On a spraying drone the battery lies on the tank, and this tray holds it there while letting it be changed by hand. The pack is 110 mm wide, 220 long and 80 high, weighs 4.2 kg, and slides on two strips 2.5 mm thick. From the pack's centre, with y forward, M4 inserts in the plastic tank lie at x ±19, y -121 and x ±48, y 118 mm. Two 20 mm straps go round tray and pack at y -72 and 40. A 19 mm square cable-tie base sits at x -68, y -92. Screw heads overhead leave 89 mm above the insert faces. The pack leaves to the rear, and hard landings press it down or forward with 124 N. Spray and hosing; 1,000 a year.

Tray, strips and pack stack up to 84 mm when the sheet is 1.5 mm, so 5 mm is left for lifting. That decides the rear. Two lips there end 7 mm above the tray's underside, only 3 mm higher than the pack's, and a 3.5 mm lift clears them.

The front lip is 20 mm high and 80 mm wide, since it stops the pack. Pushed at its top with 124 N, it is stressed at its foot to 124 x 19 / 30 = 79 MPa. Side lips, 14 mm high, are split to let the straps pass. All lips stand 0.7 mm off the pack.

Laser-cut and bent 5052-H32 suits this: it takes a 1.5 mm inside radius without cracking and resists spray once anodised.

The screws sit on a rear tongue and two front ears, clear of the pack. Their holes are 5.5 mm for M4, because inserts in a moulded tank wander. Slots hold the straps in place, seven more drain the floor, and an ear at the left carries the tie base.

The part in CadQuery (millimetres):

```python
"""Battery tray. The origin lies on its underside, 10 mm behind the pack's centre; +y is forward."""

import cadquery as cq

TRAY_T, TRAY_W, TRAY_HOLE, TRAY_SCREWS = 1.5, 124, 5.5, [(sx * x, y) for sx in (1, -1) for x, y in ((19, -111), (48, 128))]  # the screws stand clear of the pack
BATTERY, BATTERY_Y = (110, 220, 80), 10
BATTERY_PLAY = 0.7
TRAY_LIPS = ((90, 0, 80, 20), (270, 43, 18, 7), (270, -43, 18, 7), (0, -16, 68, 14), (180, 16, 68, 14), (0, 84, 44, 14), (180, -84, 44, 14))
TIE_AT, TIE_EAR = (-68, -82), (17, 22)  # the main lead is tied beside the battery's way out
PACK_TAIL = BATTERY_Y - BATTERY[1] / 2
BELTS, BELT_W, BELT_T = (-62, 50), 20, 1
INSET = 3


def tray_floor():
    """The tray's floor, without its lips."""
    tail = PACK_TAIL
    tongue = [(14, tail - 24), (30, tail - 8), (30, BATTERY_Y)]
    tongue_plate = (
        cq.Workplane("XY")
        .polyline([*tongue, *[(-x, y) for x, y in tongue[::-1]]])
        .close()
        .extrude(TRAY_T)
        .edges("|Z")
        .fillet(8)
    )
    belt_plates = (
        cq.Workplane("XY")
        .pushPoints([(0, y) for y in BELTS])
        .rect(TRAY_W, BELT_W + 16)
        .extrude(TRAY_T)
        .edges("|Z")
        .fillet(3)
    )
    screw_ears = (
        cq.Workplane("XY")
        .pushPoints([(x, y - 10) for x, y in TRAY_SCREWS[1::2]])
        .slot2D(20 + 12, 12, 90)
        .extrude(TRAY_T)
    )
    tie_ear = (
        cq.Workplane("XY")
        .moveTo(-TRAY_W / 2, TIE_AT[1])
        .rect(2 * TIE_EAR[0], TIE_EAR[1])
        .extrude(TRAY_T)
        .edges("|Z")
        .fillet(4)
    )
    return (
        cq.Workplane("XY")
        .moveTo(0, BATTERY_Y)
        .rect(BATTERY[0] - 2 * INSET, BATTERY[1] - 2 * INSET)
        .extrude(TRAY_T)
        .union(tongue_plate)
        .union(belt_plates)
        .union(screw_ears)
        .union(tie_ear)
        .pushPoints([(s * (BATTERY[0] + BELT_T) / 2, y) for y in BELTS for s in (1, -1)])
        .slot2D(BELT_W + 5, 4, 90)
        .cutBlind(TRAY_T)
        .pushPoints([(0, BATTERY_Y + 28 * i) for i in range(-3, 4)])
        .slot2D(60, 8)
        .cutBlind(TRAY_T)
        .pushPoints(TRAY_SCREWS)
        .circle(TRAY_HOLE / 2)
        .cutBlind(TRAY_T)
    )


def lip(heading, middle, width, height):
    """A lip with its bend and the strip of floor that carries it."""
    return (
        cq.Workplane("XZ")
        .moveTo(-INSET, 0)
        .lineTo(0, 0)
        .tangentArcPoint((2 * TRAY_T, 2 * TRAY_T))
        .lineTo(2 * TRAY_T, height)
        .lineTo(TRAY_T, height)
        .lineTo(TRAY_T, 2 * TRAY_T)
        .tangentArcPoint((-TRAY_T, -TRAY_T))
        .lineTo(-INSET, TRAY_T)
        .close()
        .extrude(width / 2, both=True)
        .translate((BATTERY[heading // 90 % 2] / 2 + BATTERY_PLAY - TRAY_T, middle, 0))
        .rotate((0, 0, 0), (0, 0, 1), heading)
        .translate((0, BATTERY_Y, 0))
    )


tray = tray_floor()
for heading, middle, width, height in TRAY_LIPS:
    tray = tray.union(lip(heading, middle, width, height))

result = tray
```
